Two openings in a robot's castings are closed by sheet covers of the same size: one over electronics on the side, one facing down under live terminals. Each cover needs a seal against dust and oily splashes.

- Opening: 254 × 148, corner radius 14
- Cover: 282 × 176, corner radius 12, 3 mm sheet
- Four M6 screws at the corners of 264 × 158
- Machined face on the casting, painted sheet on the other side
- The covers come off for service, and the seal should be used again
- 1,600 a year

Outline and opening follow the cover and the casting, which leaves a band 14 mm wide. What is left to choose is the sheet.

NBR stands oil, which natural rubber doesn't. I chose soft closed-cell sponge, 4 mm thick and tightened to about 2 mm at the screws.

Solid sheet 2 mm thick doesn't seal between the screws. To squeeze the whole band to about 1.7 mm takes about 0.6 MPa, or 8 N per mm of its length. Over the 264 mm between two screws that would bow the 3 mm cover by more than 10 mm, so the cover lifts off the rubber midway. The sponge gives by a quarter at about 0.03 MPa, which bows the cover by less than 1 mm, so the middle stays squeezed too.

Sponge this soft doesn't stop the screws, which would crush it for good. So a steel spacer ring goes round each screw, 10 mm outside, 6.4 mm inside and 2 mm high, and the gasket's holes are 10 mm wide to take it. I've asked the covers' designer to add the rings, four to a cover. The screws are then tightened firmly on the rings. Even if the sponge has set to 3 mm when a cover comes off, it's squeezed by a third at the screws when the cover goes back on, so it can be used again.

The screws and their rings go through the 10 mm holes in the band, so they also keep the gasket in place while the downward cover is fitted. About 2.8 mm of sponge stay outside each hole, and almost 8 mm inside, where it seals.

A steel-rule die cuts outline, opening and holes in one stroke. The tool is cheap enough for 1,600 pieces a year.

The part in OpenSCAD (millimetres):

```openscad
// Service gasket.

$fn = 96;
eps = 0.01;

SERVICE_PAD = [286, 180];  // under the two sheet covers
SERVICE_RIM = 16;
SERVICE_SCREWS = [264, 158];

GASKET = 4;  // closed-cell NBR sponge, squeezed to the spacer rings' height at the screws
SPACER_RING = [6.4, 10, 2];  // bore, outside, height; a steel one goes round each screw
SERVICE_COVER = [for (size = SERVICE_PAD) size - 4];
SERVICE_OPENING = [for (size = SERVICE_PAD) size - 2 * SERVICE_RIM];

module rounded(size, radius) {
    offset(r = radius)
        offset(delta = -radius)
            square(size, center = true);
}

module ring_holes() {
    for (a = [-1, 1], b = [-1, 1])
        translate([a * SERVICE_SCREWS[0] / 2, b * SERVICE_SCREWS[1] / 2, -eps])
            cylinder(d = SPACER_RING[1], h = GASKET + 2 * eps);
}

module service_gasket() {
    difference() {
        linear_extrude(height = GASKET)
            rounded(SERVICE_COVER, 12);
        translate([0, 0, -eps])
            linear_extrude(height = GASKET + 2 * eps)
                rounded(SERVICE_OPENING, 14);
        ring_holes();
    }
}

service_gasket();
```
